Each drive wheel of a warehouse robot needs a surround that keeps its dirt out of the chassis and finishes the opening in the body shells. Measure from the machined drive wall and the axle. The wheel is 200 mm in diameter and 50 wide, and its outer face, like the foot of the body's side, is 72 mm from the wall. Higher up the side leans in: at the top of the wheel openings it is 57 mm from the wall on the front shell and 54 on the rear one. A reducer flange on the wall, 188 mm across and 144 high, stands out 18 mm with its screw heads. The wall has two M5 threads 84 mm above the axle, 32 to either side. The front shell's opening has a radius of 128 mm with a flat top 120 above the axle; the rear shell's has 131 and 124. The rear shell swings 3 degrees about a point 58 mm below the axle. So does the rear frame under it, whose spar runs beside the drive wall from 98 mm behind the axle rearward; its top is 26 mm below the axle and its outer face 20 mm from the wall. The chassis ends 78 mm below the axle. Make 400 a year, for dusty floors.

This is one moulding in ABS with 3 mm walls, drawn along the axle: a dust shroud round the tyre and a trim ring round that.

The shroud's bore has a radius of 105 mm at the outer face and narrows inward by 1 degree of draft, which leaves 4 to 5 mm round the tyre. The ring has a radius of 126 mm, a flat top 118 mm above the axle and a 24 mm deep return, which its draft thins to 2.2 mm at the lip. Even at the top of the rear shell's opening the return ends 6 mm behind the shell's face, so one sees no edge behind it. Round the ring that leaves 2 mm to the fixed front shell and 5 mm to the rear one. When the rear shell swings, the gap closes by at most 58 x sin 3° = 3 mm.

Only above the reducer flange, from 77 mm over the axle, does the arch reach the wall, and there it has a 3 mm back with the two screw holes. Everywhere else it starts 26 mm out, 8 mm clear of the reducer's screw heads and 6 mm clear of the rear frame's spar. It ends level with the chassis underside.

CAD program (FreeCAD, mm):

```python
"""Wheel arch. Trim ring and dust shroud, moulded along the axle; z runs outward from the drive wall."""

import math
import FreeCAD as App
import Part
from FreeCAD import Vector

CLEAR = {3: 3.4, 4: 4.5, 5: 5.5, 6: 6.6, 8: 9}  # ISO 273 medium
HALF_WIDTH = 312
MOULD_DRAFT = 1
UNDERSIDE = 22
WHEEL_D = 200
AXLE_Z = WHEEL_D / 2
ARCH_R = (105, 126)
ARCH_TOP, ARCH_EDGE = 218, 1
ARCH_WALL, ARCH_DEPTH = 3, (46, 24)
ARCH_SCREWS = [(-32, 84), (32, 84)]  # from the axle
WALL_Y = (222, 240)  # inner and outer face of the drive wall, from the robot's middle
REDUCER_FLANGE = (188, 144, 10)  # across, over flats, thick
WHEEL_FACE = HALF_WIDTH - WALL_Y[1]


def prism(points):
    """A bar along x, as wide as the wheel to each side, through points (y, z)."""
    corners = [Vector(-WHEEL_D, y, z) for y, z in points]
    outline = Part.makePolygon(corners + corners[:1])
    return Part.Face(outline).extrude(Vector(2 * WHEEL_D, 0, 0))


def cone(r_low, r_high, low, high, seam):
    """A cone about the axle, with its seam at an angle from +x."""
    shape = Part.makeCone(r_low, r_high, high - low, Vector(0, 0, low))
    return shape.rotated(Vector(0, 0, 0), Vector(0, 0, 1), seam)


def arch_bore(z):
    return ARCH_R[0] - (WHEEL_FACE - z) * math.tan(math.radians(MOULD_DRAFT))


def arch_side_view():
    """The arch ends at the underside; only above the reducer's flange does it reach the drive wall."""
    foot, low, shroud = REDUCER_FLANGE[1] / 2 + 5, UNDERSIDE - AXLE_Z, WHEEL_FACE - ARCH_DEPTH[0]
    return prism([(foot, 0), (WHEEL_D, 0), (WHEEL_D, WHEEL_FACE), (low, WHEEL_FACE), (low + 1, shroud), (foot - 1, shroud)])


face, lip, flat = WHEEL_FACE, ARCH_DEPTH[1], ARCH_TOP - AXLE_Z
taper = ARCH_R[0] - arch_bore(face - lip)


def lip_body(at_lip, at_face):
    """The lip's round with its flat top, set in by at_lip below and at_face above."""
    low, high = face - lip, face - at_face
    body = cone(ARCH_R[1] - at_lip, ARCH_R[1] - at_face, low, high, 90)
    return body.common(prism([(-WHEEL_D, low), (flat - at_lip, low), (flat - at_face, high), (-WHEEL_D, high)]))


arch = lip_body(taper, 0).cut(lip_body(ARCH_WALL - taper, ARCH_WALL))
arch = arch.fuse(cone(arch_bore(0) + ARCH_WALL, ARCH_R[0] + ARCH_WALL, 0, face, -90)).removeSplitter()
arch = arch.makeFillet(1, [e for e in arch.Edges if abs(e.CenterOfMass.z - (face - ARCH_WALL)) < 0.1])
arch = arch.cut(cone(arch_bore(ARCH_WALL), ARCH_R[0], ARCH_WALL, face, -90))
arch = arch.makeChamfer(ARCH_EDGE, [e for e in arch.Edges if e.CenterOfMass.z > face - 0.1])
arch = arch.common(arch_side_view())
for x, y in ARCH_SCREWS:
    arch = arch.cut(Part.makeCylinder(CLEAR[5] / 2, 20, Vector(x, y, -10)))

result = arch
Part.show(result)
```
